Transformer leads at up to 475 V end in two screw clamps, which this insulator carries in front of an earthed steel bar, 2.28 mm thick and 12.5 mm high, with an open window below it. The blocks are fitted from above in a row at 17 mm pitch; measured from the bar's mid-plane, each clamp has a vertical M3 screw 12.5 mm out, with a 5.6 mm head, in a steel cage 6.8 mm wide, 6 mm long and 9.34 mm high that is pushed in from the front, and a solder lug, 3.4 x 1.52 mm, that rises from below 7.5 mm out and bends forward into the cage. A steel pressure plate, 4 mm wide and 0.76 mm thick, lies between screw and wire, and its ears, 6.4 mm across and 1.2 mm long, stay behind the cage. Wires enter from the front, the screws are tightened from above to about 0.4 N m, the air reaches 40 °C, and 18,000 blocks are made a year.

Two clamps must fit in 17 mm, and the block must hold itself on a plain steel bar. It is moulded in unfilled PA6, which bends enough to snap on, in a flame-retardant V-0 grade, as plain PA6 is not.

A slot 2.32 mm wide drops over the bar, and a 0.5 mm barb on its rear wall catches under the bar's lower edge. That wall is 2.64 mm thick and bends over about 13 mm, so it strains by 1.5 x 2.64 x 0.46 / 13² = 1.1% as it snaps over.

The poles are 8.2 mm apart. Each mouth is 7.1 mm wide, which leaves the cage 0.15 mm a side and keeps it from turning with the screw. About 1 mm of plastic remains between the mouths. Toward the front the mouths grow taller.

Round wells of 5.8 mm let the screws in from above. A wall behind each lug, 1.3 mm thick at its top and drafted to 1.0 mm at its foot, keeps it in its cage, and pockets between that wall and the bar's slot avoid a thick lump of plastic. Slides form the mouths, wells and lug slots.

The part in FreeCAD (millimetres):

```python
"""Terminal block."""

import FreeCAD as App
import Part
from FreeCAD import Vector
import math

DRAFT = 0.5
SLOPE = math.tan(math.radians(DRAFT))
SIDES = (-1, 1)
PLATE_T = 2.28
FLANGE_TOP = 202.5
WINDOW_Z = (171, 190)
STRIP = 0.76
SMALL = dict(width=6.8, opening=4.8, length=6, t=1.21, r=0.61, screw=3, screw_l=12, tail=3.4,
             driver=4.9, entry=(4.9, 7.2))  # for an ISO 8764 no. 1 blade, 4.5 across
LAP_GAP = 0.15
PAN_HEAD = {3: (5.6, 2.4), 4: (8, 3.1), 5: (9.5, 3.7)}
BLOCK_W, BLOCK_H, BLOCK_Z, BLOCK_BACK, BLOCK_FRONT, POLE_X = 17, 20.5, 187, -3.8, 23, 4.1
MOUTH_Z = 3.2
MOUTH_BACK = 8
FUNNEL = (16.4, 15.5)
BEVEL_Z = 5.5
BLOCK_CLAMP_Y = 12.5
BARB_W, BARB = 13, 0.5
LUG_W = 3.4
LUG_T = 1.52
LUG_AT = 7.5
LUG_TOP = MOUTH_Z + SMALL["t"] + LUG_T


def span(u0, u1, v0, v1):
    return [(u0, v0), (u1, v0), (u1, v1), (u0, v1)]


def section(points, x, radii={}):
    """Wire at x of an anticlockwise (y, z) polygon, drawn in by the draft; radii rounds corners by index."""
    inset = x * SLOPE
    normal = Vector(1, 0, 0)
    points = [Vector(x, y, z) for y, z in points]
    corners = []
    for i, point in enumerate(points):
        u = (point - points[i - 1]).normalize()
        v = (points(i + 1) if callable(points) else points[(i + 1) % len(points)]) - point
        v.normalize()
        inward = (v - u) * (1 / u.cross(v).x)  # to a point 1 mm inside both sides
        if i in radii:
            centre = point + inward * radii[i]
            r = radii[i] - inset
            middle = centre - Vector(inward).normalize() * r
            corners.append((centre - normal.cross(u) * r, middle, centre - normal.cross(v) * r))
        else:
            corners.append((point + inward * inset,) * 3)
    edges = []
    for i, corner in enumerate(corners):
        if i in radii:
            edges.append(Part.Arc(*corner).toShape())
        edges.append(Part.LineSegment(corner[2], corners[(i + 1) % len(corners)][0]).toShape())
    return Part.Wire(edges)


def block_cores(way):
    """Mouths ("+Y"), screw holes ("+Z") or lug slots ("-Z") of both poles."""
    cage_h = SMALL["opening"] + STRIP + 3 * SMALL["t"] + LAP_GAP + 0.2
    cores = []
    for x in [i * POLE_X for i in SIDES]:
        if way == "+Y":
            half = (SMALL["width"] + 0.3) / 2
            for y, top in (MOUTH_BACK, MOUTH_Z + cage_h), FUNNEL:
                wires = []
                for end in y, 40:
                    grow = (end - y) * SLOPE
                    outline = span(x - half - grow, x + half + grow, MOUTH_Z - grow, top + grow)
                    wires.append(Part.makePolygon([Vector(u, end, v) for u, v in outline + outline[:1]]))
                cores.append(Part.makeLoft(wires, True, True))
        elif way == "+Z":
            r = PAN_HEAD[SMALL["screw"]][0] / 2 + 0.1
            cores.append(Part.makeCone(r, r + 20 * SLOPE, 20, Vector(x, BLOCK_CLAMP_Y, MOUTH_Z + cage_h - 0.5)))
        else:
            back = LUG_AT - LUG_T / 2 - 0.2  # a wall here keeps the lug in its cage
            for y0, y1, width, top in ((back, BLOCK_FRONT - 2.5, LUG_W + 0.4, LUG_TOP + 0.3),
                                       (back, MOUTH_BACK + 0.1, 6, BLOCK_H - 2), (2.7, back - 1.3, 6, BLOCK_H - 2)):
                wires = []
                for end in top, -15:
                    grow = (top - end) * SLOPE
                    outline = span(x - width / 2 - grow, x + width / 2 + grow, y0 - grow, y1 + grow)
                    wires.append(Part.makePolygon([Vector(u, v, end) for u, v in outline + outline[:1]]))
                cores.append(Part.makeLoft(wires, True, True))
    return cores[0].multiFuse(cores[1:])


slot, catch = PLATE_T / 2 + 0.02, WINDOW_Z[1] - BLOCK_Z - 0.3
side = [(BLOCK_BACK, 0), (-slot, 0), (-slot, FLANGE_TOP - BLOCK_Z), (slot, FLANGE_TOP - BLOCK_Z), (slot, 0),
        (BLOCK_FRONT, 0), (BLOCK_FRONT, BEVEL_Z), (BLOCK_FRONT - 4.5, BLOCK_H), (BLOCK_BACK, BLOCK_H)]
top_radii = {7: 1, 8: 1}
half_block = Part.makeLoft([section(side, x, top_radii) for x in (0, BLOCK_W / 2)], True, True)

# barb that snaps under the flange's bar
barb = [(-slot - 0.5, 0.3), (-slot, 0.3), (BARB - slot, catch - 0.4), (BARB - slot, catch), (-slot - 0.5, catch)]
half_block = half_block.fuse(Part.makeLoft([section(barb, x) for x in (0, BARB_W / 2)], True, True)).removeSplitter()

block = half_block.fuse(half_block.mirror(Vector(0, 0, 0), Vector(1, 0, 0)))
for way in "+Y", "+Z", "-Z":
    block = block.cut(block_cores(way))

result = block
Part.show(result)
```
